Small steam jets turn a space tug in orbit. Water boils in a heated aluminium head, and the steam leaves through this nozzle.

Requirements:
- pass 4 mg/s of steam at 0.13 bar and 51 °C into vacuum, for about 4 mN of thrust;
- fit an M6 port, 8.5 mm deep, whose face takes a sealing washer of 6.1 mm bore, 10 mm outside and 1 mm thickness;
- come out again with a common spanner, for cleaning;
- stand no more than 6 mm above the washer;
- withstand wet steam, and a head at 90 °C;
- 48 pieces a year.

Steam at 51 °C needs a throat of flow x characteristic speed / pressure: 4 mg/s x 580 m/s / 13,000 Pa = 0.18 mm². A 0.5 mm drill gives 0.196 mm², so I use that. The throat is only 1 mm long, which keeps so small a drill safe.

From there a straight cone opens at about 30 degrees a side to 4 mm, 64 times the throat's area, within a head 4 mm high. Upstream a 2.5 mm bore brings the steam in.

Rust or pitting would change the flow through so small a hole, so the part is stainless steel 303, which also turns cleanly. It is turned from bar: threaded end first, then bell and throat.

The M6 stud is 8 mm long. With the washer under the head it reaches 7 mm into the port and doesn't touch bottom. A relief behind the thread lets the 10 mm head sit flat on the washer, and two milled flats take an 8 mm spanner.

The part in CadQuery (millimetres):

```python
"""Attitude nozzle."""

import cadquery as cq

NOZZLE_STUD = 8
NOZZLE_FLATS = 8
JET_THROAT = 0.5

nozzle = (
    cq.Workplane("XZ")
    .moveTo(1.25, -NOZZLE_STUD)
    .lineTo(3 - 0.7, -NOZZLE_STUD)
    .lineTo(3, -NOZZLE_STUD + 0.7)
    .lineTo(3, -2)
    .lineTo(2.3, -2)
    .lineTo(2.3, 0)
    .lineTo(5, 0)
    .lineTo(5, 4 - 0.3)
    .lineTo(5 - 0.3, 4)
    .lineTo(2, 4)
    .lineTo(JET_THROAT / 2, 1)
    .lineTo(JET_THROAT / 2, 0)
    .lineTo(1.25, -0.6)
    .close()
    .revolve(360, (0, 0, 0), (0, 1, 0))
)

# spanner flats
flats = (
    cq.Workplane("XY", origin=(0, 0, 1))
    .rarray(NOZZLE_FLATS + 2, 1, 2, 1)
    .rect(2, 12)
    .extrude(3)
)

result = nozzle.cut(flats)
```
